We need a bar across the front of a small track robot to hold two sensor boards out near the rails. Take the middle of the deck's top front edge as datum.

The deck is 200 mm wide and 3 mm thick, with M3 threads at x ±81, 5.5 mm behind the edge. Each board stands upright, facing forward, on two M3 points at x ±104.5 and ±119, 17 mm below the datum. Leave at least 5 mm free behind the boards for solder tails.

The wheels' outer faces run along the rails at x ±145, and the bar must not stand out past them. The wheels begin 20 mm behind the deck's edge.

Expect a 20 N knock backwards on either end. Use is indoors and dry. Quantity: 100 a year.

The bar overhangs the deck by more than 40 mm on each side and needs a flat front for the boards. An aluminium angle of 30 x 12 x 1.5 mm gives both. Its short leg lies on the deck and its long leg bears against the deck's edge, which squares the bar before the screws are tightened.

It is 286 mm long, so each end stops 2 mm inside the wheels' faces. Two 3.4 mm holes in the top leg, 7 mm from the front face, meet the deck's threads. Four 4.2 mm holes in the front leg, 18.5 mm below the top, take self-clinching standoffs that hold the boards clear.

A 20 N knock acts 43 mm beyond the deck: 860 N mm on a section modulus of about 59 mm³ gives 15 MPa, which is low for 6063-T6.

The angle is stock, so the work is two saw cuts and six holes drilled in a jig. The ends stay square.

The model, in OpenSCAD:

```openscad
// Crossbar. Its outer corner lies on the x axis, the front leg along y and the top leg along z.

$fn = 96;

DECK_TOP = 60;
M3_CLEAR = 3.4;
CLINCH_HOLE = 4.2;
BAR_L = 286;
BAR_H = 30;
BAR_W = 12;
BAR_T = 1.5;
BAR_TOP = DECK_TOP + BAR_T;
BAR_SCREW_X = 81;
BAR_SCREW_IN = 7;
IR_X = 111;
IR_Z = 43;
IR_HOLES = [[-6.5, 0], [8, 0]];
BAR_TOP_HOLES = [for (side = [-1, 1]) [side * BAR_SCREW_X, 0, BAR_SCREW_IN]];
BAR_FACE_HOLES = [for (side = [-1, 1], hole = IR_HOLES) [side * (IR_X + hole[0]), BAR_TOP - IR_Z, 0]];
eps = 0.01;

module bar() {
    difference() {
        rotate([90, 0, 90])
            linear_extrude(BAR_L, center = true) {
                square([BAR_H, BAR_T]);
                square([BAR_T, BAR_W]);
            }
        for (at = BAR_TOP_HOLES)
            translate(at)
                rotate([-90, 0, 0])
                    translate([0, 0, -eps])
                        cylinder(h = 2 * BAR_T, d = M3_CLEAR);
        for (at = BAR_FACE_HOLES)
            translate(at)
                translate([0, 0, -eps])
                    cylinder(h = 2 * BAR_T, d = CLINCH_HOLE);
    }
}

bar();
```
